Wanted: the load-carrying skin of a stacker's fork, 1,200 mm long. Two forks share 1,400 kg, so each takes 6.9 kN, spread evenly along its length.

Datum: the fork's top face, the front of the carriage plate (the heel) and the fork's centreline.
- Pallet opening: the fork may be 200 wide. Its top is 90 above the floor; keep 20 free below.
- A support leg lies inside it: a bar 102 wide, its top 8.3 below datum. From 582 forward its wheel frame is 136 wide over the pins, with wheels 10 below datum.
- Two bars, 19 thick, stand under the top at 65.5 each side, from the heel to 570 forward. They carry the heel's bending and run on 40 behind the plate as ribs.
- Carriage plate: 12.7 thick, with an opening 180.6 wide, welded on both faces.
- A sensor looks forward from 1,082, on the centreline, 44 below datum.

The nose must find its way into a pallet that stands slightly askew. 600 a year.

With 8.3 mm between the pallet and the leg, the top can only be sheet. The fork is an inverted U of 6.35 mm S355, laser-cut and bent, 180 wide and 62 deep, with the leg inside it.

Ahead of the bars the U works alone. At 570 the moment is 5.72 × 630² / 2 = 1.14 kN m; a section modulus of about 12,700 mm³ gives 90 MPa.

At the heel the sides run through the carriage plate. A tongue 111 wide goes 40 further, between the two ribs, so the fork can be welded on both faces.

The nose's last 90 mm drops at 14° and tapers at 20° a side to 91 at the tip, with 30 mm corners. The sides turn in under it by the same 20°, so no step meets a pallet's block. Toward the nose their lower edges rise 18 mm. The front stays open for the sensor's view. Nose and cheeks are bent first, then the long sides.

The model, in CadQuery:

```python
"""Fork. The heel's top edge lies on the y axis."""

import math
import cadquery as cq

UP = (0, 0, 1)
DOWN = (0, 0, -1)
FORE = (-1, 0, 0)
FAR = (0, 1, 0)
T2 = 1.9
T3 = 3.04
T5 = 4.76
T6 = 6.35
T13 = 12.7
T19 = 19.05
BEND_R = {T2: 2, T3: 3.5, T5: 8, T6: 11}
WELD_GAP = 0.3
FORK_LENGTH = 1200
FORK_WIDTH = 180
FORK_DEPTH = 62
NOSE_LENGTH, NOSE_ANGLE, NOSE_TAPER = 90, 14, 20
RIB_DEPTH = 40
BAR_OFFSET = 65.5  # the stiffeners stand where the fork's bends begin, 5 clear of the leg


def bend(edge, span, t, r, angle=90):
    """Bends a sheet on from an edge (x along it, y off the sheet, z to the inside) and gives the bend and the plane of the next face."""
    strip = (
        cq.Workplane(cq.Plane(edge.origin, edge.xDir, -edge.yDir))
        .moveTo(span[0], -t)
        .rect(span[1] - span[0], t, centered=False)
        .revolve(angle, (0, r), (1, r))
    )
    turn = cq.Location((0, 0, r)) * cq.Location((0, 0, 0), (1, 0, 0), angle) * cq.Location((0, 0, -r))
    return strip, cq.Plane(edge.location * turn)


def edge_at(point, outward, inside=UP):
    outward, inside = cq.Vector(outward), cq.Vector(inside)
    return cq.Plane(cq.Vector(point), outward.cross(inside), inside)


def tan(angle):
    return math.tan(math.radians(angle))


r, half, nose = BEND_R[T6], FORK_WIDTH / 2, FORK_LENGTH - NOSE_LENGTH
flat, leg, sides = half - r - T6, FORK_DEPTH - r - T6, nose - 45
relief, land, ramp = sides + T6, sides + 2 * T6, (T6, leg - 18)
neck = half - (nose - land) * tan(NOSE_TAPER)
end = neck - NOSE_LENGTH * tan(NOSE_TAPER)

tongue, tail = BAR_OFFSET - T19 / 2 - WELD_GAP, T13 + RIB_DEPTH
fork = (
    cq.Workplane("XY")
    .polyline([(tail, 0), (tail, tongue), (T13, tongue), (T13, flat), (-sides, flat), (-sides, flat - 2), (-relief, flat - 2), (-relief, half), (-land, half), (-nose, neck), (-nose, 0)])
    .close()
    .extrude(-T6)
)

strip, face = bend(edge_at((0, flat, -T6), FAR, DOWN), (-T13, sides), T6, r)
side = (
    cq.Workplane(face)
    .polyline([(-T13, 0), (sides, 0), (sides, ramp[0]), (land, ramp[0]), (land, ramp[1]), (sides, ramp[1]), (sides - 45, leg), (-T13, leg)])
    .close()
    .extrude(-T6)
)
fork = fork.union(strip).union(side)

edge = cq.Plane(face.location * cq.Location((land, 0, 0)) * cq.Location((0, 0, 0), (0, 0, 1), -90))
strip, face = bend(edge, (-ramp[1], -ramp[0]), T6, r, NOSE_TAPER)
cheek = (
    cq.Sketch()
    .polygon([(-ramp[1], 0), (-ramp[0], 0), (-ramp[0], 80), (-ramp[0] - 14, 80), (-ramp[1], 0)])
    .vertices(">Y")
    .fillet(5)
)
fork = fork.union(strip).union(cq.Workplane(face).placeSketch(cheek).extrude(-T6))
fork = fork.mirror("XZ", union=True)

strip, face = bend(edge_at((-nose, 0, -T6), FORE, DOWN), (-neck, neck), T6, r, NOSE_ANGLE)
tip = (
    cq.Sketch()
    .polygon([(-neck, 0), (neck, 0), (end, NOSE_LENGTH), (-end, NOSE_LENGTH), (-neck, 0)])
    .vertices(">Y")
    .fillet(30)
)
fork = fork.union(strip).union(cq.Workplane(face).placeSketch(tip).extrude(-T6))

result = fork
```
